Design the holder in which a small quadcopter's camera tilts. Datum: middle of the tilt axis (x); y back, z up.

- Sits between ears 18.8 mm apart; 1.4 mm screws reach 3 mm in from each side.
- Lugs on the ears, 1.9 mm deep, y −2.6 to −0.8, top at z −7, must stop it at level and 35° up.
- Base plate below at z −11.8.
- Camera drops in from above, without tools: lens holder 8.4 mm round, y −6.2 to −4.2. Two boards 14.2 × 12 × 0.8 mm, centred on x −0.4, front faces at y −2.2 and 2.6. Pins of 0.6 mm join them at z −4.8, 5.5 mm either side of their middle.
- A receiver hangs behind on foam tape, front face at y 9, down to z −7.4. The foam fills y 5 to 9, down to z −5.6.
- 20 N on the lens rim at y −11.5.
- 2,000 a year; our printers take only rigid filament.

The camera should click in, so the holder is soft: TPU, injection moulded. An 8.1 mm ring, open at the top through a 7.4 mm throat, stretches round the 8.4 mm lens holder. The boards stand on a bed at z −6. Two barbs between them hook 0.5 mm over the lower pins, and the bed is open beneath so that the mould can form their undersides.

The cheeks are 1.4 mm thick, too thin for the screws. Bosses of 2.8 mm give 3 mm of thread, about two diameters, and run down towards the bed as ribs.

Gates in the lower edge take the lugs. Their front ends meet them at level, their slanted rear ends at 35°. A rear end reaches y 5.6, so the bed runs back to 7.8 to close it, still 1.2 mm short of the receiver. Its lower rear corner is chamfered 1.3 mm; left square, it would hit the base plate at full tilt. 20 N on the lens puts about 4.6 MPa on the stops, which TPU should take by giving.

The part in CadQuery (millimetres):

```python
"""Camera cradle."""

import math
import cadquery as cq

M14_DRILL = 1.1
TILT_MOST = 35
LUG_FRONT = -2.6
LUG_BACK = -0.8
LUG_T = 1.9
GATE_PLAY = 0.2
HEEL_Y, HEEL_CHAMFER = 7.8, 1.3  # the cradle's bed runs back under the foam, and closes the gates
CRADLE_W, CRADLE_WALL, CRADLE_CORNER = 18.8, 1.4, 2.6
CRADLE_FRONT, CRADLE_BACK, CRADLE_TOP, CRADLE_BOTTOM = -5.7, 4.2, 2.3, -9.4
GRIP_D, THROAT_W = 8.1, 7.4  # the soft ring stretches round the lens holder
PIVOT_BOSS_D, PIVOT_GRIP = 2.8, 3  # two diameters of thread for the pivot screws, in ribs that run down to the bed
BARB, BARB_LAND, BARB_H, BARB_PLAY = 0.6, 0.3, 1.6, 0.1  # a block between the camera's boards at each side hooks over their lower pin
HOLDER_D = 8.4
CAM_X = -0.4
CAM_H = 12
CAM_T = 0.8
SENSOR_Y = -2.2
SENDER_Y = 2.6
PIN_D = 0.6
PIN_X = 5.5
PIN_LOW = -4.8
BED_Z, BARB_Z, BLOCK_X = -CAM_H / 2, PIN_LOW + PIN_D / 2, PIN_X + PIN_D / 2 + BARB_PLAY

side, inside, gap = CRADLE_W / 2, CRADLE_FRONT + CRADLE_WALL, SENDER_Y - SENSOR_Y - CAM_T
gate_end = lambda z: (LUG_BACK - z * math.sin(math.radians(TILT_MOST))) / math.cos(math.radians(TILT_MOST))

cradle = (
    cq.Workplane("XY", origin=(0, CRADLE_FRONT, CRADLE_BOTTOM))
    .box(CRADLE_W, HEEL_Y - CRADLE_FRONT, CRADLE_TOP - CRADLE_BOTTOM, centered=(True, False, False))
    .edges("|Y and <Z")
    .fillet(CRADLE_CORNER)
)
above_heel = (
    cq.Workplane("YZ")
    .moveTo(CRADLE_BACK, BED_Z)
    .rect(HEEL_Y, CAM_H, centered=False)
    .extrude(side, both=True)
)
heel_chamfer = (
    cq.Workplane("YZ")
    .polyline([(HEEL_Y - HEEL_CHAMFER, CRADLE_BOTTOM), (HEEL_Y, CRADLE_BOTTOM), (HEEL_Y, CRADLE_BOTTOM + HEEL_CHAMFER)])
    .close()
    .extrude(side, both=True)
)
cradle = cradle.cut(above_heel).cut(heel_chamfer)

# the boards stand on the bed, which is open between them and ahead of them
boards = cq.Workplane("XY", origin=(0, inside, BED_Z)).box(
    CRADLE_W - 2 * CRADLE_WALL, CRADLE_BACK - inside, CAM_H, centered=(True, False, False)
)
opening = cq.Workplane("XY", origin=(CAM_X, inside, CRADLE_BOTTOM)).box(
    2 * BLOCK_X, SENDER_Y - inside, BED_Z - CRADLE_BOTTOM, centered=(True, False, False)
)
cradle = cradle.cut(boards).cut(opening)

# the lens holder clicks down through the throat, and the lower pins under the barbs
grip = cq.Workplane("XZ").circle(GRIP_D / 2).extrude(-CRADLE_FRONT)
throat = cq.Workplane("XZ").moveTo(0, HOLDER_D / 2).rect(THROAT_W, HOLDER_D).extrude(-CRADLE_FRONT)
cradle = cradle.cut(grip).cut(throat)
for hand in (1, -1):
    root, tip = CAM_X + hand * BLOCK_X, CAM_X + hand * (BLOCK_X - BARB)
    barb = (
        cq.Workplane("XZ", origin=(0, SENDER_Y, 0))
        .polyline([
            (root, BED_Z),
            (hand * side, BED_Z),
            (hand * side, BARB_Z + BARB_H),
            (root, BARB_Z + BARB_H),
            (tip, BARB_Z + BARB_LAND),
            (tip, BARB_Z),
            (root, BARB_Z),
        ])
        .close()
        .extrude(gap)
    )
    cradle = cradle.union(barb)

pivot = (
    cq.Workplane("YZ", origin=(side, 0, 0))
    .circle(PIVOT_BOSS_D / 2)
    .extrude(-PIVOT_GRIP)
    .union(
        cq.Workplane("YZ", origin=(side, 0, 0))
        .moveTo(0, BARB_Z / 2)
        .rect(PIVOT_BOSS_D, -BARB_Z)
        .extrude(-PIVOT_GRIP)
    )
)
drill = cq.Workplane("YZ").circle(M14_DRILL / 2).extrude(side, both=True)
cradle = cradle.union(pivot).union(pivot.mirror("YZ")).cut(drill)

# the gates: their front ends meet the lugs with the camera level, their rear ends with it fully up
for hand in (1, -1):
    gate = (
        cq.Workplane("YZ", origin=(hand * side, 0, 0))
        .polyline([
            (LUG_FRONT, CRADLE_BOTTOM),
            (gate_end(CRADLE_BOTTOM), CRADLE_BOTTOM),
            (gate_end(BED_Z), BED_Z),
            (LUG_FRONT, BED_Z),
        ])
        .close()
        .extrude(-hand * (LUG_T + GATE_PLAY))
    )
    cradle = cradle.cut(gate)

result = cradle
```
